- Shell and earthed body of a fused busway switch, fitted from a ladder; 2,000 a year, indoors, IP20.
- Datum: x from the centreline, y back from the door's face, z up from the lower end. All mm.
- A separate wall closes the lower end, a door the front at y 2.
- Top, z 316: plate 282 wide, y 2 to 180; screws at x ±126, y 37 and 146, and x ±71 and ±85, y 165.
- Rear, y 180: insulator 156 x 56 passes at z 177, screws x ±85, z 153 and 201. Pan: x ±113, z 98 and 248. Mechanism: x 49, z 279 and 298. Duct hook: 8 x 24 at x 67.5, z 290. Ground stab, 18 high: x 85.5, z 48; its M5 nut: x 68.
- Left: shield screws y 19, z 225 and 283.
- Conduit at z 52: left 1 or 1 1/2 (y 134), 3/4 or 1 1/4 (y 66); right 1/2 (y 66).
- Carries 102 N weight and 150 N at the handle.

The conduit openings decide the process. Each must stay shut until an installer knocks it out, so I turret punch the DC01 blank: the slug is pushed in 1.2 mm and hangs on the last 0.32 mm of sheet. The larger rings are slit through and keep four bridges, with about 1.2 times the metal that holds the slug, so the slug leaves first.

The blank is bent to a U, which makes the rear and both sides one piece. It is then welded to the lower wall and powder coated. Powder insulates: over the ground stab's seat on the rear wall, it would leave the shell's earth hanging on the screw's thread alone. So before coating I mask the wall's inner face from x 38 to 82 and z 33 to 63, and plug the M5 nut's thread. The stab then clamps on bare steel. This costs a patch and a plug on every shell, and the bare steel is greased against rust as soon as the patch is off.

Sheet of 1.52 mm keeps the ladder load down: 2.28 mm would add 0.21 m² x 0.76 x 7.85 = 1.3 kg. Flanges some 27 mm wide turn in at the top and take the plate's tapping screws in 3.3 mm pilots. They stop 2 mm short of each other at the corners, so they fold freely.

The rear window leaves 0.3 mm round the insulator. The ground stab's slot is 18.6 mm high, which keeps the 18 mm stab from turning.

The model, in FreeCAD:

```python
"""Box."""

import math

import FreeCAD as App
import Part
from FreeCAD import Vector

SHEET = 1.52
PLATE = 2.28
PLAY = 0.2
CLEAR_4 = 4.5
PILOT = 3.3  # for 4.2 tapping screws
CLINCH = {4: (5.4, 7.9, 2), 5: (6.4, 8.7, 2)}  # self-clinching nuts: shank, body, height
WIDTH, DEPTH, HEIGHT = 282, 180, 316
BOTTOM = 34
TOP = BOTTOM + HEIGHT
RIM_Y = 2
WALL_X, WALL_Y = WIDTH / 2 - SHEET, DEPTH - SHEET  # inner faces
TOP_FLANGE = 26
ROOF_SCREWS = [(side * 126, y) for side in (-1, 1) for y in (37, 146)]
KNOCKOUT_Z, SLUG_STEP, RING_SLIT, RING_ARC = 52, 1.2, 1.6, 70  # a ring's four bridges have 1.2 times the metal that holds its slug
KNOCKOUTS = [(134, 35, 50), (66, 28.2, 44)]  # y, slug, ring: conduit sizes 1 and 1 1/2, 3/4 and 1 1/4
SMALL_KNOCKOUT = (66, 22.2)  # right wall, conduit size 1/2
HOOK_SLOT, GROUND_SLOT = (8, 24), (8, 18.6)  # in the rear wall; the second keeps the ground stab from turning
SIDE_SCREWS = [(19, BOTTOM + 225), (19, BOTTOM + 283)]
RAIL_SCREWS = [(x, 165) for x in (-85, -71, 71, 85)]
COLLAR = 4
AXIS_Z = TOP - 113
PAN_HALF = 100
PAN_SCREWS = [(side * (PAN_HALF + 13), row) for side in (-1, 1) for row in (-105, 45)]
FRAME_X = 60
STAY_SCREWS = [(-11, 76), (-11, 95)]
HOOK_X = FRAME_X + PLATE + COLLAR + PLAY / 2
HOOK_PIVOT = (75, 92)
STAB_Z = AXIS_Z - 36
OUTLET, OUTLET_ROW = (156, 56), 10
INSULATOR_SCREWS = [(side * 85, OUTLET_ROW + row) for side in (-1, 1) for row in (-24, 24)]
GROUND_X, GROUND_Z, GROUND_REACH = 68, BOTTOM + 48, 17  # the stab's seat inside the rear wall is masked from the powder


def fold(corner, leg_a, leg_b, along):
    """Sheet with one square bend: its outer faces would meet at corner, and the legs run from there."""
    a, b = Vector(leg_a).normalize(), Vector(leg_b).normalize()
    length_a, length_b = leg_a.Length, leg_b.Length
    t, r = SHEET, 2 * SHEET  # inside and outside radius; both arcs are centred at (r, r)

    def at(u, v):
        return corner + a * u + b * v

    outer = r - r * math.sqrt(0.5)
    inner = r - t * math.sqrt(0.5)
    edges = [
        Part.LineSegment(at(length_a, 0), at(r, 0)),
        Part.Arc(at(r, 0), at(outer, outer), at(0, r)),
        Part.LineSegment(at(0, r), at(0, length_b)),
        Part.LineSegment(at(0, length_b), at(t, length_b)),
        Part.LineSegment(at(t, length_b), at(t, r)),
        Part.Arc(at(t, r), at(inner, inner), at(r, t)),
        Part.LineSegment(at(r, t), at(length_a, t)),
        Part.LineSegment(at(length_a, t), at(length_a, 0)),
    ]
    return Part.Face(Part.Wire([e.toShape() for e in edges])).extrude(along)


def polar(radius, angle):
    return Vector(radius * math.cos(math.radians(angle)), radius * math.sin(math.radians(angle)), 0)


def arc_slot(radius, start, span, width):
    end, middle = start + span, start + span / 2
    inner, outer = radius - width / 2, radius + width / 2
    edges = [
        Part.Arc(polar(outer, start), polar(outer, middle), polar(outer, end)),
        Part.Arc(polar(outer, end), polar(radius, end) + polar(width / 2, end + 90), polar(inner, end)),
        Part.Arc(polar(inner, end), polar(inner, middle), polar(inner, start)),
        Part.Arc(polar(inner, start), polar(radius, start) + polar(width / 2, start - 90), polar(outer, start)),
    ]
    return Part.Face(Part.Wire([e.toShape() for e in edges]))


knockouts = True

# walls and top flanges
lap, flange = 9 + SHEET / 2, TOP_FLANGE + SHEET / 2
half = WIDTH / 2 - flange - 2
sheets = []
for side in (-1, 1):
    sheets.append(fold(Vector(side * WIDTH / 2, DEPTH, 0), Vector(-side * WIDTH / 2, 0, 0),
                       Vector(0, RIM_Y - DEPTH, 0), Vector(0, 0, HEIGHT - 2 * SHEET)))
    sheets.append(fold(Vector(side * WIDTH / 2, RIM_Y, HEIGHT), Vector(0, 0, -lap),
                       Vector(-side * flange, 0, 0), Vector(0, DEPTH - 4 - RIM_Y, 0)))
sheets.append(fold(Vector(-half, DEPTH, HEIGHT), Vector(0, 0, -lap),
                   Vector(0, -flange, 0), Vector(2 * half, 0, 0)))
box = sheets[0].multiFuse(sheets[1:]).removeSplitter()

cuts = [Part.makeCylinder(PILOT / 2, SHEET, Vector(x, y, HEIGHT - SHEET)) for x, y in ROOF_SCREWS + RAIL_SCREWS]

# rear wall
for u, v, (width, height) in [
    (0, STAB_Z + OUTLET_ROW, (OUTLET[0] + 0.6, OUTLET[1] + 0.6)),
    (HOOK_X + PLATE / 2, AXIS_Z + HOOK_PIVOT[1] - 5, HOOK_SLOT),
    (GROUND_X + GROUND_REACH + 0.5, GROUND_Z, GROUND_SLOT),
]:
    cuts.append(Part.makeBox(width, SHEET, height, Vector(u - width / 2, WALL_Y, v - BOTTOM - height / 2)))
rear_holes = [(u, STAB_Z + v, CLEAR_4) for u, v in INSULATOR_SCREWS]
rear_holes += [(u, AXIS_Z + v, CLEAR_4) for u, v in PAN_SCREWS]
rear_holes += [(FRAME_X + u, AXIS_Z + v, CLEAR_4) for u, v in STAY_SCREWS]
rear_holes += [(GROUND_X, GROUND_Z, CLINCH[5][0])]
for u, v, d in rear_holes:
    cuts.append(Part.makeCylinder(d / 2, SHEET, Vector(u, WALL_Y, v - BOTTOM), Vector(0, 1, 0)))

for u, v in SIDE_SCREWS:
    cuts.append(Part.makeCylinder(CLEAR_4 / 2, SHEET, Vector(-WALL_X, u, v - BOTTOM), Vector(-1, 0, 0)))

slugs = []
for side, (at, inner, *outer) in zip((-1, -1, 1), [*KNOCKOUTS, SMALL_KNOCKOUT] if knockouts else []):
    # z points into the box
    wall = App.Placement(Vector(side * WIDTH / 2, at, KNOCKOUT_Z), App.Rotation(Vector(0, 1, 0), -side * 90)).toMatrix()
    # the slug is pushed in
    slugs.append(Part.makeCylinder(inner / 2, SHEET, Vector(0, 0, SLUG_STEP)).transformed(wall))
    cuts.append(Part.makeCylinder(inner / 2, SLUG_STEP).transformed(wall))
    for d in outer:  # the ring for the larger conduit is slit
        for middle in range(0, 360, 90):
            slit = arc_slot((d - RING_SLIT) / 2, middle - RING_ARC / 2, RING_ARC, RING_SLIT)
            cuts.append(slit.extrude(Vector(0, 0, SHEET)).transformed(wall))

if slugs:
    box = box.multiFuse(slugs).removeSplitter()

result = box.cut(cuts).removeSplitter()
Part.show(result)
```
